- The moving half of a wire clamp: a screw that can't travel draws it up and squeezes the wire against a fixed bar.
- Datum: screw axis; z = 0 on the pocket's floor.
- Bar: 3 mm wide, from z 3.8 to 5.0, y -1.5 to 4.3; from y 2.1 it curves down, with a 1 mm inside radius, into a leg behind y 3.1 that stands on the floor.
- Screw: M2.5 x 0.45, tip on the bar at z 5.0, thread 5.8 mm long.
- Pocket: 6.3 mm wide, front wall at y -2.5, roof at z 11.0. From the front wall a lip 3 mm wide reaches into the clamp to y -1.6 and leads the wire under the bar; its underside slopes from z 4.6 down to 3.8, and its top is at z 5.6.
- Wire, 0.5 to 2.5 mm², enters from the front through an opening 3.6 mm wide, z 0.8 to 4.6. It must not slip in under a raised clamp.
- The floor has a slot there, 3.4 mm wide, y -2.5 to -0.5.
- 0.4 N·m on the screw, about 800 N.
- 400,000 a year.

With 800 N in a pocket 6.3 mm wide, I choose steel, and 400,000 a year suits strip folded on a press. The strip is 1 mm thick and makes a loop 6 mm wide and 8.1 mm high.

Its two ends overlap under the screw's head, and the thread runs through both. One layer would hold 2.2 turns of thread; two hold 4.4.

Standing on the floor, the loop leaves 2.8 mm under the bar. It rises 2.65 mm, which closes it to 0.15 mm. A tab 2.8 mm wide hangs 1.8 mm below its front edge. With the cage up, the tab blocks the entry below the loop, and with it down, it dips into the floor's slot.

The loop's floor is the weak section: 800 × 5 / 8 over 3.4 × 1² / 6 gives about 880 MPa, far beyond soft DC01. So the cage is case-hardened, and permanent set must be tested.

CAD program (CadQuery, mm):

```python
"""Cage. A strip folded into a loop; the screw runs through both of its ends."""

import cadquery as cq

CAGE_W, CAGE_Y, CAGE_H, CAGE_T, CAGE_R, CAGE_GAP = 6, (-2.3, 2.6), 8.1, 1, 0.5, 0.3
GUARD_W = 2.8
GUARD_H = 1.8
GUARD_RELIEF = 0.3
SCREW_D = 2.5
GUARD_ROOT = CAGE_Y[0] + CAGE_T + CAGE_R


def cage_strip():
    """The outline of the cage's strip, from its inner end, as (x, z)."""
    outer, inner = CAGE_W / 2, CAGE_W / 2 - CAGE_T
    end, under = inner - 0.15, CAGE_H - CAGE_T
    lap = under - CAGE_GAP
    x = (CAGE_W - CAGE_T) / 2
    return [
        (end, lap), (-outer, lap), (-outer, 0), (outer, 0), (outer, CAGE_H), (-x, CAGE_H),
        (-x, under), (inner, under), (inner, CAGE_T), (-inner, CAGE_T), (-inner, lap - CAGE_T), (end, lap - CAGE_T),
    ]


def inner_bend(edge):
    return abs(abs(edge.Center().x) - (CAGE_W / 2 - CAGE_T)) < 0.01


def outer_bend(edge):
    return abs(abs(edge.Center().x) - CAGE_W / 2) < 0.01


cage = (
    cq.Workplane("XZ", origin=(0, CAGE_Y[1], 0))
    .polyline(cage_strip())
    .close()
    .extrude(CAGE_Y[1] - CAGE_Y[0])
)
cage = cage.edges("|Y").filter(inner_bend).fillet(CAGE_R)
cage = cage.edges("|Y").filter(outer_bend).fillet(CAGE_R + CAGE_T)

# the guard shuts the entry under the rising cage
cage = cage.cut(
    cq.Workplane("XY", origin=(0, GUARD_ROOT - CAGE_W / 2, 0))
    .box(CAGE_W, CAGE_W, CAGE_T + CAGE_R + GUARD_RELIEF, centered=(True, True, False))
)
guard = (
    cq.Workplane("YZ")
    .moveTo(0, 0)
    .lineTo(GUARD_ROOT, 0)
    .tangentArcPoint((-CAGE_R, -CAGE_R))
    .lineTo(CAGE_Y[0] + CAGE_T, -GUARD_H)
    .lineTo(CAGE_Y[0], -GUARD_H)
    .lineTo(CAGE_Y[0], -CAGE_R)
    .tangentArcPoint((CAGE_R + CAGE_T, CAGE_R + CAGE_T))
    .lineTo(0, CAGE_T)
    .close()
    .extrude(GUARD_W / 2, both=True)
)
screw_hole = cq.Workplane("XY", origin=(0, 0, CAGE_H)).circle(SCREW_D / 2).extrude(-CAGE_H / 2)

result = cage.union(guard).cut(screw_hole)
```
